This part carries a turning rope spool on top of a ski-tow post. Heights are from the post's upper end.

- Post: 35 mm across, with a honed 28 mm bore 47 mm deep and a 6 mm cross hole at −17 mm.
- Spool: 18.3 mm bore, 33 mm tall, 33 mm across its ends. Its lower end is at 13 mm. It must turn freely with 1 mm of end play.
- Cap over the spool: 42 mm across, with an M10 × 1.5 stud 15 mm long.
- Rope: 8 mm; it must not slip down onto the post.
- Load: 2,000 N sideways, up to 39 mm high.
- Wet, salty, never greased.
- 2,000 a year.

The spindle must stand rigid in the post and stay smooth for the spool. It is turned in one piece from stainless 316, with the journal and its shoulder cut in one chucking so that they run true.

The shank is 28.03 mm across, a 0.03 mm press fit, and 45 mm long. Its last 3 mm taper to start it in the bore. A cross hole takes a 6 mm spring pin as a second hold.

The flange is 13 mm high. It widens from the post's 35 mm to a 42 mm rim, rounded to 3 mm, which stops the rope.

The journal is 18 mm across and 34 mm long, 1 mm more than the spool, so the cap tightens on steel and the end play stays. At its root, 2,000 N × 26 mm gives 91 MPa. The M10 thread is 18 mm deep in a 23 mm hole, so the cap's stud can't bottom.

The model, in CadQuery:

```python
"""Head spindle."""

import cadquery as cq

EDGE = 1                                        # chamfer on turned ends
POST_D = 35
SEAT_D = 28
RIM_D, RIM_R, RIM_SLOPE = 42, 3, 3
FLANGE_H = 13
JOURNAL_H = 34
SPOOL_D = 33
JOURNAL_D, SHANK_L = 18, 45
SHANK_TIGHT, SHANK_LEAD = 0.03, 3               # pressed into the post over a tapered end
CAP_THREAD = 10
CAP_PITCH = 1.5
CAP_TAP, CAP_DRILL = 18, 23                     # depths in the spindle
CROSS_D = 6
CROSS_DROP = 17
SPINDLE_H = FLANGE_H + JOURNAL_H
SHANK_D = SEAT_D + SHANK_TIGHT

# turned profile, from the shank end up to the journal end
profile = [
    (0, -SHANK_L),
    (SHANK_D / 2 - EDGE, -SHANK_L),
    (SHANK_D / 2, -SHANK_L + SHANK_LEAD),
    (SHANK_D / 2, 0),
    (POST_D / 2, 0),
    (RIM_D / 2, RIM_SLOPE),
    (RIM_D / 2, FLANGE_H - RIM_SLOPE),
    (SPOOL_D / 2, FLANGE_H),
    (JOURNAL_D / 2, FLANGE_H),
    (JOURNAL_D / 2, SPINDLE_H - EDGE / 2),
    (JOURNAL_D / 2 - EDGE / 2, SPINDLE_H),
    (0, SPINDLE_H),
]

spindle = (
    cq.Workplane("XZ")
    .polyline(profile)
    .close()
    .revolve(360, (0, 0, 0), (0, 1, 0))
    .edges(cq.selectors.RadiusNthSelector(-1))
    .fillet(RIM_R)
)

# tapped hole for the cap, with its deeper tapping drill
spindle = spindle.faces(">Z").workplane().hole(CAP_THREAD, CAP_TAP)
spindle = spindle.faces(">Z").workplane().hole(CAP_THREAD - CAP_PITCH, CAP_DRILL)

# cross hole through the shank
cross = (
    cq.Workplane("XZ", origin=(0, 0, -CROSS_DROP))
    .circle(CROSS_D / 2)
    .extrude(SHANK_D, both=True)
)

result = spindle.cut(cross)
```
